- Housing of an air-piloted 5/2 valve; 3,000 a year, in batches.
- Datum: mid-length, on the spool's axis.
- Spool: 90 mm long, 15.8 mm collars, 8 mm stroke. Seal lips at ±8.4 and ±17.6 mm in mid-stroke, 16.3 mm across, up to 16.6 mm when free under pressure; they need a 16 mm H7 bore. O-rings at ±41 mm.
- Passages in order: exhaust, outlet, supply, outlet, exhaust; each at least 44 mm². All four lips must touch at mid-stroke.
- Five G 1/4 fittings, 12.5 mm of thread, seats 20 mm across.
- End covers at ±52 mm: M3 screws at 32 × 16.5 mm, reaching 7 mm in; a face seal 22.7 mm across, of 1.5 mm cord.
- Rubber stop discs, 19 × 3 mm, pinched 0.3 mm under the covers.
- M4 bolts to the frame.
- Manifold on the top face: two M3 screws, at (-10, -10) and (10, 10) mm along and across the body, in 4.5 mm of thread.
- 10 bar, 15 bar proof; damp, dusty air.
- Room: 30 mm wide, 60 mm high.

The covers fix the length at 104 mm. Five 20 mm seats in one row would put the outer ports 40 mm from the middle, far beyond their passages, so three ports go on top and two below.

At this volume I mill 6061-T6 flat bar, then bore it on the lathe, hone and anodise. Galleries 22 mm across and 5 mm wide stand at 13 mm pitch, which puts each outlet midway between its two lips. Ramps of 25° bring the lips onto 5 mm lands. At the outlets they are 2.25 mm long and open to 18.1 mm, above a lifted lip.

The ports end flat, 9.5 mm from the axis: inside the gallery, but 1.5 mm clear of the bore. The tightest opening is 52 mm². A width of 26 mm leaves 2 mm beside the galleries, stressed to 8 MPa at proof pressure. Counterbores 2.7 mm deep pinch the 3 mm discs.

The part in FreeCAD (millimetres):

```python
"""Body."""

from math import radians, tan
import FreeCAD as App
import Part
from FreeCAD import Vector

G14, G14_PITCH, G14_CORE, G14_DEPTH = 13.16, 1.337, 11.8, 12.5  # ISO 228-1 G 1/4, main ports
M3, M3_PITCH, M3_CORE, M3_MOUTH = 3, 0.5, 2.5, 3.4
TAP_LEAD, RUNOUT = 1.5, 3  # pitches that a bottoming tap and its drill go past the full thread
BODY_L, BODY_W, BODY_H = 104, 26, 52
CORNER_R, EDGE = 0.6, 0.3  # broken edges of body and caps
PORT_PITCH, PORT_MOUTH = 24, 13.6
STEP = PORT_PITCH / 2  # the outlets lie midway between the top ports
PORT_X = {5: -2 * STEP, 4: -STEP, 1: 0, 2: STEP, 3: 2 * STEP}
TOP_PORTS = [(PORT_X[n], 0) for n in (5, 1, 3)]  # exhaust, supply, exhaust
BOTTOM_PORTS = [(PORT_X[n], 0) for n in (4, 2)]  # outlets
MOUNT_D, MOUNT_MOUTH = 4.5, 5.2  # ISO 273 clearance for M4
MOUNT_ABOVE, MOUNT_BELOW = 17, 17.5
MOUNT_HOLES = [(-STEP, MOUNT_ABOVE), (STEP, MOUNT_ABOVE), (0, -MOUNT_BELOW)]
MANIFOLD_AT = 10
MANIFOLD_HOLES = [(-MANIFOLD_AT, -MANIFOLD_AT), (MANIFOLD_AT, MANIFOLD_AT)]
MANIFOLD_THREAD = 4.5  # M3; the hole ends 0.8 clear of the mounting hole below
BORE = 16  # H7 over the anodising
GALLERY_D, GALLERY_W, GALLERY_PITCH = 22, 5, 13  # each port opens into one, and stops short of the bore
RAMP_ANGLE = 25
RAMP_SLOPE = tan(radians(RAMP_ANGLE))
RAMP_L = 2.25  # at the outlets, where the T-seals run on and off: it rises above a lip that 10 bar lifts
LEAD_IN = 0.75  # at the edges that seals pass only when the spool is fitted
GALLERIES = {n: (x / STEP * GALLERY_PITCH, RAMP_L if n in (2, 4) else LEAD_IN) for n, x in PORT_X.items()}
SEAT_D, SEAT_DEPTH = 19, 2.7  # the cap clamps the bumper's rim on this shoulder
SCREW_THREAD = 8.5
SCREW_SPAN_H, SCREW_SPAN_W = 32, 16.5
SCREW_HOLES = [(i * SCREW_SPAN_H / 2, j * SCREW_SPAN_W / 2) for i, j in ((1, 1), (-1, 1), (-1, -1), (1, -1))]


def turned(points, axis):
    """Solid of revolution of a closed profile about an axis through the origin."""
    profile = Part.Face(Part.makePolygon(points + points[:1]))
    return profile.revolve(Vector(0, 0, 0), axis, 360)


def tapped_hole(major, pitch, core, thread, mouth):
    """What tap drill, tap and countersink take out below z = 0, for that depth of full thread."""
    r, c, m = major / 2, core / 2, mouth / 2
    tap_depth, drill_depth = thread + TAP_LEAD * pitch, thread + RUNOUT * pitch
    points = [(0, 0), (0, -drill_depth), (c, -drill_depth), (c, -tap_depth),
              (r, -tap_depth), (r, r - m), (m, 0)]
    return turned([Vector(x, 0, z) for x, z in points], Vector(0, 0, 1))


def placed(hole, point, outward):
    """Copy of a hole with its origin at the point and its z axis turned outward."""
    placement = App.Placement(point, App.Rotation(Vector(0, 0, 1), outward))
    return hole.transformed(placement.toMatrix())


port = tapped_hole(G14, G14_PITCH, G14_CORE, G14_DEPTH, PORT_MOUTH)
screw_hole = tapped_hole(M3, M3_PITCH, M3_CORE, SCREW_THREAD, M3_MOUTH)
manifold_hole = tapped_hole(M3, M3_PITCH, M3_CORE, MANIFOLD_THREAD, M3_MOUTH)

# Clearance hole through the body, countersunk at 90 degrees on both sides
r, m, half = MOUNT_D / 2, MOUNT_MOUTH / 2, BODY_W / 2
points = [(0, -half), (m, -half), (r, -half + m - r), (r, half - m + r), (m, half), (0, half)]
mount_hole = turned([Vector(x, 0, z) for x, z in points], Vector(0, 0, 1))

body = Part.makeBox(BODY_L, BODY_W, BODY_H, Vector(-BODY_L / 2, -BODY_W / 2, -BODY_H / 2))
body = body.makeFillet(CORNER_R, [e for e in body.Edges if abs(e.Length - BODY_W) < 1e-6])
body = body.makeChamfer(EDGE, [e for e in body.Edges if abs(abs(e.CenterOfMass.y) - BODY_W / 2) < 1e-6])

# Bore with a lead-in at each mouth and a ramped gallery at each port
end, seat, r, wall = BODY_L / 2, BODY_L / 2 - SEAT_DEPTH, BORE / 2, GALLERY_W / 2
mouth_r = r + LEAD_IN * RAMP_SLOPE
points = [(-end, 0), (-end, SEAT_D / 2), (-seat, SEAT_D / 2), (-seat, mouth_r), (-seat + LEAD_IN, r)]
for x, ramp in GALLERIES.values():
    ramp_r = r + ramp * RAMP_SLOPE
    points += [(x - wall - ramp, r), (x - wall, ramp_r), (x - wall, GALLERY_D / 2),
               (x + wall, GALLERY_D / 2), (x + wall, ramp_r), (x + wall + ramp, r)]
points += [(seat - LEAD_IN, r), (seat, mouth_r), (seat, SEAT_D / 2), (end, SEAT_D / 2), (end, 0)]
body = body.cut(turned([Vector(x, y, 0) for x, y in points], Vector(1, 0, 0)))

up, down = Vector(0, 0, 1), Vector(0, 0, -1)
holes = [placed(port, Vector(x, y, BODY_H / 2), up) for x, y in TOP_PORTS]
holes += [placed(port, Vector(x, y, -BODY_H / 2), down) for x, y in BOTTOM_PORTS]
holes += [placed(manifold_hole, Vector(x, y, BODY_H / 2), up) for x, y in MANIFOLD_HOLES]
holes += [placed(screw_hole, Vector(s * BODY_L / 2, y, z), Vector(s, 0, 0))
          for s in (1, -1) for z, y in SCREW_HOLES]
holes += [placed(mount_hole, Vector(x, 0, z), Vector(0, 1, 0)) for x, z in MOUNT_HOLES]
for hole in holes:
    body = body.cut(hole)

result = body.removeSplitter()
Part.show(result)
```
